- Housing of a drone's rear arm hinge, screwed into the fuselage; its axis lies level.
- Datum: the axis, and the housing's outer face. Depths run inward, in mm. Up and down are for the left hinge; the right one is the same turned over, but there too the thrust acts up and the fuselage's screws come from below.
- The arm's steel pivot has a 7.6 journal down to depth 4.2, then a 9 flange to 6.6. A lug on the flange, 2.4 wide, reaches 6.35 from the axis and swings 180° through the lower half, from level to level.
- Behind it a 9 cam slides on two keys, 2 wide, reaching 5.6, at 22° to each side of straight up. Its spring ends at depth 15.1.
- A steel plate, 1.2 thick, closes that end and is the pivot's inner bearing, with two 1.7 screws at radius 6.3, 33° above level on each side.
- Fuselage: a 16.2 round opening, and two 1.7 screws from below at depths 7.0 and 12.2, 10.4 beside the axis, toward the nose.
- Full thrust, 6.6 N up, acts 59 outside the outer face along the axis, and puts 0.64 N·m on the lug at its stop.
- 4,000 a year.

Every inside step grows toward the inner end, so one slide forms the whole bore and the mould parts through the screw lug. That suits injection moulding, and PA6-GF30 takes the stop's pressure.

The barrel is 16 mm across and 15.1 mm long. Its outer wall, 4.2 mm thick, is the journal's bearing, with a moulded bore of 7.68 mm. The end plate, 13.6 mm away, is the second bearing. Thrust and the stop's push together load the journal with up to about 126 N, or 4 MPa.

The lug swings in a half-round pocket of 6.65 mm radius. One flat, 1.2 mm above the axis, stops it at both ends. At 0.64 N·m the force is about 118 N on 4.6 mm², or 26 MPa. The keyways and the end screws' holes lie above, where the pocket leaves full wall.

A flat lug, 2.4 mm thick and centred on the level of the axis, takes both fuselage screws, so the same piece fits the right side turned over.

The part in CadQuery (millimetres):

```python
"""Hinge barrel. The rear hinge's housing, which stands out of the fuselage as its hip.
x runs outward along the axis, and the outer face lies at x = -6.5; on the left hinge z is up. The screw lug, at -y, points toward the nose."""

import math
import cadquery as cq

PILOT = 1.35
CLEAR = 1.9
HIP_R = 8
CAM_H = 2.6
CAM_KEY = (2, 5.6)
CAM_ROOM = 9.3
CAM_KEYS = {"front": (0, 180), "rear": (158, 202)}
DETENT_L = 5.8
HIP_FACE = -6.5
HIP_WALL = 4.2
HIP_FLANGE = 2.4
JOURNAL_D = 7.6
HIP_CAM = HIP_FACE - HIP_WALL - HIP_FLANGE - 0.1
HIP_END = HIP_CAM - CAM_H - DETENT_L
HIP_LUGS = [(-13.5, -10.4), (-18.7, -10.4)]
HIP_LUG_T = 2.4
END_SCREW = 6.3


def polar(r, angle):
    return r * math.cos(math.radians(angle)), r * math.sin(math.radians(angle))


def rib(w, y0, y1, root, tip, draft=1.0):
    """A rib or a pocket's steel, of that size at its tip and wider at its root."""
    spread = 2 * (tip - root) * math.tan(math.radians(draft))
    return (
        cq.Workplane("YZ", origin=(root, 0, (y0 + y1) / 2))
        .rect(w + spread, y1 - y0 + spread)
        .workplane(offset=tip - root)
        .rect(w, y1 - y0)
        .loft(ruled=True)
    )


def peg(root, tip, d, draft=1.0):
    """A boss or a cored hole, of diameter d at its tip and wider at its root."""
    length = tip - root
    root_r = d / 2 + length * math.tan(math.radians(draft))
    return cq.Workplane(obj=cq.Solid.makeCone(root_r, d / 2, length, cq.Vector(root, 0, 0), cq.Vector(1, 0, 0)))


STOP_LUG = 2.4, 6.5      # the rear pivot's stop lug: width and reach
END_SCREWS = [polar(END_SCREW, a) for a in (33, 147)]

barrel = (
    cq.Workplane("XY")
    .polyline([(HIP_END, 0), (HIP_END, HIP_R), (HIP_FACE - 0.5, HIP_R), (HIP_FACE, HIP_R - 0.5), (HIP_FACE, 0)])
    .close()
    .revolve(360, (0, 0, 0), (1, 0, 0))
)

(x0, y), (x1, _) = HIP_LUGS
lug = (
    cq.Workplane("XY", origin=(x1 - 2.1, y - 2.3, 0))
    .box(x0 - x1 + 4.4, -7 - (y - 2.3), HIP_LUG_T, centered=(False, False, True))
    .edges("|Z and <Y")
    .fillet(1.5)
    .faces(">Z")
    .workplane(origin=(0, 0, 0))
    .pushPoints(HIP_LUGS)
    .hole(CLEAR)
)

# Journal and cam bore, and the half turn of room in which the pivot's lug swings.
seat, out = HIP_FACE - HIP_WALL, HIP_END - 20
half = STOP_LUG[0] / 2
journal = peg(seat - 1, HIP_FACE + 0.5, JOURNAL_D + 0.08, 0.5)
cam_bore = peg(out, seat, CAM_ROOM - 0.1, 0.5)
swing = peg(out, seat, 2 * STOP_LUG[1] + 0.3, 0.5).intersect(rib(20, -10, half, out, seat, draft=0.5))

# The two keyways, both on the side away from the lug's room, and the end screws' holes.
keyway = rib(CAM_KEY[0] + 0.04, 0, CAM_KEY[1] + 0.1, out, HIP_CAM + 0.4, draft=0.5)
screws = cq.Workplane("YZ", origin=(HIP_END, 0, 0)).pushPoints(END_SCREWS).circle(PILOT / 2).extrude(5.5)

result = barrel.union(lug).cut(journal).cut(cam_bore).cut(swing)
for a in CAM_KEYS["rear"]:
    result = result.cut(keyway.rotate((0, 0, 0), (1, 0, 0), a - 180))
result = result.cut(screws)
```
